- Keeps the lower run of a small cable chain level, on the rear of a robot's sliding boom.
- Datum: the boom's rear face and its middle height. A 6.4 mm slot for M5 slot nuts runs along this face, 10 mm below the middle.
- The chain is 32 wide and runs from 10 to 42 mm behind the face. Its underside is 1 mm below the middle.
- The chain's fixed end is screwed to a block on the boom. From the block's end face, up to about 330 mm of chain lies down as the boom moves, and rolls up again.
- Chain and hoses press with no more than about 3 N.
- Nothing may catch the links or the hoses. The boom carries this part, so every gram counts.
- Indoors, paint mist. Yearly need: 20.

Three newtons need hardly any strength, only a flat surface at the right height. Stock aluminium angle of 20 × 40 × 1.5 does it with a saw cut and three holes.

The 40 mm leg stands out from the boom and carries the chain; the last 2 mm of the chain's width overhang. The 20 mm leg hangs down over the slot. Its holes are 8.5 mm from the shelf's top face, which puts that face 1.5 mm below the boom's middle. The chain then has 0.5 mm of air and settles on the shelf only where it sags. The screw heads stay below the shelf, out of the chain's way.

At 360 long it covers the 330 mm and a little more. Three 5.5 mm holes, 25 mm from each end and at the middle, keep it straight. Both sawn ends are chamfered 0.3 mm, so no burr can scrape a link.

The model, in CadQuery:

```python
"""Chain shelf. Carries the boom chain's lower run.
Drawn on end: z runs along the boom, away from the chain's block; y points back from the boom's rear face;
x points down from the shelf's top face, which lies 1.5 below the boom's middle."""

import cadquery as cq

CLEAR = {3: 3.4, 4: 4.5, 5: 5.5, 6: 6.6, 8: 9}  # clearance holes, ISO 273 medium
ANGLE, ANGLE_T, ANGLE_HOLE, ANGLE_END = (20, 40), 1.5, 8.5, 25  # stock angle's legs and thickness; its holes' distance from the top face, and that of the outer ones from the ends
ANGLE_EDGE = 0.3  # chamfer on its sawn ends
SHELF_L = 360


def angle_holes(length):
    return [(ANGLE_HOLE, z) for z in (ANGLE_END, length / 2, length - ANGLE_END)]


length = SHELF_L

bar = (
    cq.Workplane("XY")
    .polyline([(0, 0), (ANGLE[0], 0), (ANGLE[0], ANGLE_T), (ANGLE_T, ANGLE_T), (ANGLE_T, ANGLE[1]), (0, ANGLE[1])])
    .close()
    .extrude(length)
    .edges("#Z")
    .filter(lambda e: e.Length() > 2 * ANGLE_T)
    .chamfer(ANGLE_EDGE)
)
holes = cq.Workplane("XZ").pushPoints(angle_holes(length)).circle(CLEAR[5] / 2).extrude(-ANGLE_T)

result = bar.cut(holes)
```
